Press on one end of a row of eleven lithium cells and hold it in a cast housing; two per battery make 100,000 a year. Measured from the middle of the end cell's insulated face, 148 mm deep and 144 mm high, two steel straps of 16 × 0.8 mm run round the row at heights ±46, outside the 0.5 mm films on its front and rear sides, and ageing cells push with an estimated 5 kN. Two M5 rods, 5 mm outside that face at heights ±60, run front to back and clamp the plate with 10 mm washers against seats 75 mm behind the middle, while rails set the battery's height through a sheet 73.5 mm below it; a plastic carrier with M3 clearance holes 5 mm outside the face, 45 mm before and behind the middle, lies on top at height 72, and the housing's wall leaves 12.9 mm of room.

The straps pull at the plate's front and rear edges and the cells push between them, so it bends over its 150 mm depth. Every section along that depth can be the same, which suits an extrusion sawn to length.

It is 10 mm thick with five chambers between 2.5 mm walls, which save a third of the metal. At 5 kN the bending moment is 5,000 × 150 / 8 = 94,000 N mm; over a section modulus of 2,180 mm³ that is 43 MPa, well within 6063-T6.

The rods run in slots 6 mm wide but 8 mm high, so the rails and not the rods set the height. On the outer face two ribs stop the straps 38 mm from the middle; the rods' washers and the seats keep them from sliding off the other way. After sawing, the ribs are milled back 3 mm at each end and the outer edges there rounded to 2 mm, so the straps bend over them without a kink. Two M3 threads in the top take the carrier.

CAD program (CadQuery, mm):

```python
"""End plate. A hollow profile along y. The origin is the middle of its thickness, 5 mm outside the middle of the cell's insulated face; x points outward, y to the rear, z up. It stands on the sheet over the rails. Each strap is pushed on up to a shoulder; the pack's washers and the housing's seats keep it there."""

import math
import cadquery as cq

SIDES = (1, -1)  # rear, front
CELL_L = 148
CELL_H = 144
FILM = 0.5
HEATER_T = 1.5
STRAP_GAP, ROD_SLOT = 0.5, (8, 6)  # the straps clear the side films; the rods leave it to the rails to set the battery's height
PLATE_T, PLATE_L = 10, CELL_L + 2 * (FILM + STRAP_GAP)
BOLT_RISE = 60
STRAP_W = 16
STRAP_RISE = 46
PLATE_R = 2
PLATE_TAP = 6.8
SHOULDER_HIGH, SHOULDER_W, RIB_SETBACK = 1.4, 3, 3
PLATE_CELLS, PLATE_CELL_PITCH, PLATE_WALL = 5, 22, 2.5
CARRIER_SCREWS = [(0, t * 45) for t in SIDES]
PITCH = {3: 0.5, 4: 0.7, 5: 0.8}


def tan(degrees):
    return math.tan(math.radians(degrees))


def across(y):
    """Sketch in x and z."""
    return cq.Workplane("XZ", origin=(0, y, 0))


def stepped(d, depth, drill, floor):
    """A hole drilled to the floor, where the drill's tip opens 0.5 mm into the rod slot below, then tapped to the depth."""
    profile = [(0, 0), (d / 2, 0), (d / 2, -depth), (drill / 2, -depth), (drill / 2, -floor), (0, -floor - drill / 2 * tan(20))]
    return cq.Workplane("XZ").polyline(profile).close().revolve(360, (0, 0), (0, 1))


def tapped(d, depth):
    return stepped(d, depth, d - PITCH[d], depth + 2.5 * PITCH[d])


face, seat = PLATE_T / 2, STRAP_RISE - STRAP_W / 2

end = (
    across(PLATE_L / 2)
    .center(0, -HEATER_T / 2)
    .rect(PLATE_T, CELL_H + HEATER_T)
    .extrude(PLATE_L)
    .edges("|Y")
    .fillet(0.5)
)
rod_slots = across(PLATE_L / 2).rarray(1, 2 * BOLT_RISE, 1, 2).slot2D(*ROD_SLOT, angle=90).extrude(PLATE_L)
chambers = (
    across(PLATE_L / 2)
    .rarray(1, PLATE_CELL_PITCH, 1, PLATE_CELLS)
    .rect(PLATE_T - 2 * PLATE_WALL, PLATE_CELL_PITCH - PLATE_WALL)
    .extrude(PLATE_L)
    .edges("|Y")
    .fillet(1.5)
)
end = end.cut(rod_slots).cut(chambers)

# the straps bend over these edges
rounded = (
    cq.Workplane("XY")
    .box(PLATE_T + face, PLATE_L, 2 * CELL_H)
    .translate(((face - PLATE_T) / 2, 0, 0))
    .edges("|Z and >X")
    .fillet(PLATE_R)
)
end = end.intersect(rounded)

shoulder = (
    across(PLATE_L / 2 - RIB_SETBACK)
    .polyline([
        (face, seat - SHOULDER_W),
        (face + SHOULDER_HIGH, seat - SHOULDER_W + 1),
        (face + SHOULDER_HIGH, seat),
        (face, seat),
    ])
    .close()
    .extrude(PLATE_L - 2 * RIB_SETBACK)
    .edges("|Y and >X")
    .fillet(0.4)
)
end = end.union(shoulder).union(shoulder.mirror("XY"))

for x, y in CARRIER_SCREWS:
    end = end.cut(tapped(3, PLATE_TAP).translate((x, y, CELL_H / 2)))

result = end
```
